Two leaf chains raise the innermost frame of a forklift mast, and this part takes their pull at the frame's foot. Let x = 0 be the rear face of the frame's rails, backward positive. The chains' M16 anchor bolts stand upright at x = 46, y = ±247, and each pulls up with 14 kN. The rails offer flanges from y = 180 to 233. A cross tie, 20 thick and 454 long, lies between x = 0 and 20, and its top edge is free to carry the part. The surrounding frame's rails slide past with rear faces at x = 19, from y = 239 outward. Its ties leave room to y = 273 and x = 78. The mast works indoors, and 150 are built a year.

The chains pull outside the frame that they lift, behind rails that must slide past. So the bar is a flat T: a front strip 454 long that rests on the cross tie and meets the rails, and behind it a wider strip, 540 long, that carries the anchors.

The step between them lies at x = 22, 3 behind the passing rails. The ends at y = 270 also keep 3 mm, and the rear edge at x = 73 keeps 5.

Each anchor bends its corner about a diagonal from the inner step to the rear edge, 72 mm long. The bolt is 31 mm from it: 14 kN x 31 mm over 72 x 25²/6 is 58 MPa. Plate of 25 mm in S355 leaves a good margin for shocks.

The holes are 17.5, so the bolts can find their line. Cut from plate and drilled in a jig, the bar is welded to tie and rails.

CAD program (build123d, mm):

```python
"""Chain bar.

x runs forward here, and the rear face of the frame's rails (x = 0 in the brief) is at x = 751; z = 0 is the underside, which rests on the cross tie.
"""

from build123d import *

NEAR, FAR = SIDES = (-1, 1)
CLEAR = {3: 3.4, 4: 4.5, 5: 5.5, 6: 6.6, 8: 9, 10: 11, 12: 13.5, 16: 17.5, 20: 22}  # clearance holes, ISO 273
STUB_COLLAR = 10
ROLLER_W = 36
SHEAVE_PITCH = 120
MIDDLE_X = 732
INNER_X = 751
MIDDLE_Y = 300
INNER_Y = 233
PLATE_T = 25
ARM_Y = MIDDLE_Y - PLATE_T
SHEAVE_AT = (645, 2800)
CHAIN_Y = ARM_Y - STUB_COLLAR - ROLLER_W / 2
CHAIN_FORE = SHEAVE_AT[0] + SHEAVE_PITCH / 2


def outline(*corners):
    """A closed sketch through (x, y) corners; a third number rounds that corner or, if negative, chamfers it."""
    with BuildSketch() as sketch:
        Polygon(*[c[:2] for c in corners], align=None)
        for x, y, size in (c for c in corners if len(c) == 3):
            corner = sketch.vertices().sort_by_distance((x, y, 0))[0]
            if size > 0:
                fillet(corner, size)
            else:
                chamfer(corner, -size)
    return sketch.sketch


def about_x(half):
    """Corners on one side of the x axis, and back along the other."""
    return [*half, *[(x, -y, *r) for x, y, *r in reversed(half)]]


def holes(diameter, points, depth=None, plane=Plane.XY):
    with Locations(plane):
        with Locations(*points):
            Hole(diameter / 2, depth)


with BuildPart() as bar:
    extrude(outline(*about_x([(678, CHAIN_Y + 23, 10), (MIDDLE_X - 3, CHAIN_Y + 23, 5), (MIDDLE_X - 3, INNER_Y - 6), (INNER_X, INNER_Y - 6)])), PLATE_T)
    holes(CLEAR[16], [(CHAIN_FORE, side * CHAIN_Y) for side in SIDES])

result = bar.part
```
